Beside the arm of a toy excavator sits an open operator's place, with a seat under a canopy and an exhaust pipe behind. Measure from the swivel axis at the house's underside. The piece is glued to a flat face 10 mm to the left of the axis, which runs from 16 mm behind to 32 ahead and 26 up. A 6 mm dowel stands out 10 mm from that face, 10.5 behind and 8 up, and the tip of an M4 screw stands out 1 mm, 20 ahead and 12 up. The house turns all round, past a wall 71 mm from the axis. The exhaust is a 7.9 mm rod, 23 mm long, that must bear a 90 N upward pull. A hand may press on the canopy with 110 N. It's an indoor toy, at 2,000 a year.

The canopy's pillar decides this piece. It is 8 mm thick at its narrowest, in a 20 mm beech board. Pressed at the canopy's front edge, 20.7 mm ahead of the pillar's middle, it sees 110 × 20.7 / (20 × 8.1² / 6) = 10.4 MPa. Level grain would put that across the grain in the pillar, and upright grain would weaken the canopy. I lay the grain at 45°, rising to the front as the bend from pillar to canopy does, where beech bears perhaps 13 to 20 MPa. The margin is thin and needs a test.

The front reaches 59 mm ahead. With the outer face 30 mm from the axis, the corner swings at about 66 mm and clears the wall by 5 mm.

The exhaust's hole is 8 mm across and nearly 9 mm deep in the rear deck, which puts about 0.4 MPa in the glue. It ends 3.5 mm above the dowel's hole. A 3 mm deep hole gives the screw's tip room. All outer edges are eased by 1 mm.

The model, in FreeCAD:

```python
"""Operator cab, lying on its outer side: x runs ahead and y up from the brief's datum, and z = 20 is the glued face."""

import math

import FreeCAD as App
import Part
from FreeCAD import Vector

EASE = 1  # edge radius
DOWEL_D = 6
HOUSE_DOWEL_IN = 10
GLUE_ROOM = 0.5  # under the end of a pin in a blind hole
CAB_T = 20
CAB = [(-22.5, 0, 6), (57.5, 0, 5), (60.5, 14, 14), (51, 24.5, 1.5), (49.5, 6.5, 4), (37.5, 6.5, 5), (33.5, 19, 2.5),
       (23, 24, 8), (22.5, 57.5, 4), (43, 59, 1.2), (28, 65.5, 25), (15, 64.5, 6), (13, 24.5, 4), (-25.5, 22.5, 7),
       (-27, 10, 18)]
FOOT_PIN = (20, 12)
HOUSE_DOWEL = (-10.5, 8)
TIP_ROOM = 3
EXHAUST_X, EXHAUST_HOLE, EXHAUST_TOP = -11, 8, 37.5
EXHAUST_L = 23  # 9 of it in the deck


def rounded(corners):
    """A face inside a polygon that has a radius at each corner."""
    points = [Vector(x, y, 0) for x, y, radius in corners]
    arcs = []
    for i, (x, y, radius) in enumerate(corners):
        corner = points[i]
        back = (points[i - 1] - corner).normalize()
        ahead = (points[(i + 1) % len(points)] - corner).normalize()
        inward = (back + ahead).normalize()
        half = back.getAngle(ahead) / 2
        reach = radius / math.tan(half)
        arcs.append((corner + back * reach,
                     corner + inward * (radius / math.sin(half) - radius),
                     corner + ahead * reach))
    edges = []
    for i, (start, middle, end) in enumerate(arcs):
        edges.append(Part.LineSegment(arcs[i - 1][2], start).toShape())
        edges.append(Part.Arc(start, middle, end).toShape())
    return Part.Face(Part.Wire(edges))


def board(outline, thickness, radius):
    """A board that lies on z = 0, with the edges of its lower and upper side rounded."""
    part = outline.extrude(Vector(0, 0, thickness))
    return part.makeFillet(radius, [edge for edge in part.Edges if edge.BoundBox.ZLength < 0.001])


down = Vector(0, 0, -1)
foot_hole = Part.makeCylinder(DOWEL_D / 2, TIP_ROOM, Vector(*FOOT_PIN, CAB_T), down)
house_hole = Part.makeCylinder(DOWEL_D / 2, HOUSE_DOWEL_IN + GLUE_ROOM, Vector(*HOUSE_DOWEL, CAB_T), down)
exhaust_hole = Part.makeCylinder(EXHAUST_HOLE / 2, EXHAUST_L, Vector(EXHAUST_X, EXHAUST_TOP, CAB_T / 2),
                                 Vector(0, -1, 0))

result = board(rounded(CAB), CAB_T, EASE).cut([foot_hole, house_hole, exhaust_hole])
Part.show(result)
```
